- What it is: the cap on a small push switch, pressed by a fingertip through the face of a toy's controller. Six per controller, 600,000 a year.
- Datum: the tip of the switch's plunger, released; heights upward.
- Plunger: round, 3.4 mm in diameter, free for several millimetres below its tip. Travel 0.3 mm at about 1.6 N.
- Shell: inner face at 5.5 mm, outer face at 7.3 mm, with a round hole of 10.1 mm.
- Neighbouring caps stand 13.2 mm apart.
- The cap is put on its switch before the shell is lowered over it.
- It must never fall out of the shell, even if it works loose from the plunger, and must not bind when pressed off centre.
- It should be easy to find by touch.

With only 0.3 mm of travel, any rubbing would spoil the click, so the 9.4 mm cap has 0.35 mm of play all round in its hole. It stands 1.6 mm above the face and is slightly domed, for the fingertip.

A flange 11.4 mm across sits behind the shell. It overlaps the hole by 0.65 mm, so a loose cap stays in, and it clears the next cap's flange by 1.8 mm. Its upper face is 0.5 mm below the shell, which keeps it from holding the switch down.

The stem reaches 2.6 mm down the plunger and grips it over the top 2.3 mm, in a 3.35 mm bore with a widened mouth. A shoulder rests on the plunger's tip and carries the push.

It is moulded in ABS, stiff enough for the press fit. The cap is hollow with walls of 1 to 1.3 mm; the stem's wall is 0.9 mm round the plunger and 1.4 mm at the roof. The bore is cored on up to the roof, so no solid lump lies behind the visible top. But the stem's wall is as thick as the roof it joins, and may still sink a faint ring into it. The mould parts at the flange.

The model, in CadQuery:

```python
"""Trim button."""

import math
import cadquery as cq

PAD_WALL = 1.8
FACE_Z = 13
PAD_BOARD_TOP = -7.3
TRIM_D = 9.4
BUTTON_TOP = 14.6
FLANGE_PLAY = 0.5
PLUNGER_D = 3.4
PLUNGER_TOP = 13
PLUNGER_GRIP = 2.6
STEM_OUTSIDE, FLANGE_T = PLUNGER_D + 1.7, 1
FLANGE_Z = FACE_Z - PAD_WALL - FLANGE_PLAY - PAD_BOARD_TOP - PLUNGER_TOP


def post(d, tip, root, at=(0, 0), draft=0.6):
    """A round boss or core pin, d across at its tip, that widens toward its root."""
    length = abs(root - tip)
    return cq.Workplane(obj=cq.Solid.makeCone(
        d / 2,
        d / 2 + length * math.tan(math.radians(draft)),
        length,
        cq.Vector(*at, tip),
        cq.Vector(0, 0, root - tip),
    ))


def turned(points, radii=()):
    """A body of revolution about z through (r, z); radii rounds the corners at those places in the list."""
    profile = cq.Sketch().polygon([*points, points[0]])
    for k, radius in radii:
        corner = cq.selectors.NearestToPointSelector((*points[k], 0))
        profile = profile.reset().vertices(corner).fillet(radius)
    return cq.Workplane("XZ").placeSketch(profile.reset()).revolve(360, (0, 0, 0), (0, 1, 0))


def plunger_socket(roof):
    """The bore of a button's stem: a push fit on the plunger, with a lead-in and a shoulder, cored on up to the roof. The button's flange keeps a loose one on."""
    r = PLUNGER_D / 2 - 0.025
    return turned([(0, roof), (1.3, roof), (1.4, 0), (r, 0), (r, 0.3 - PLUNGER_GRIP), (r + 0.2, -PLUNGER_GRIP), (0, -PLUNGER_GRIP)])


d = TRIM_D

top, low, r = BUTTON_TOP - PAD_BOARD_TOP - PLUNGER_TOP, FLANGE_Z - FLANGE_T, d / 2
cap = (
    turned(
        [(0, top - 1.3), (r - 1.05, top - 1.5), (r - 1, low), (r + 1, low), (r + 1, FLANGE_Z), (r, FLANGE_Z), (r - 0.05, top - 0.3), (r / 3, top), (0, top)],
        [(6, 0.8), (7, 2 * d)],
    )
    .union(post(STEM_OUTSIDE, -PLUNGER_GRIP, top - 1))
    .cut(plunger_socket(top - 1.3))
)

result = cap
```
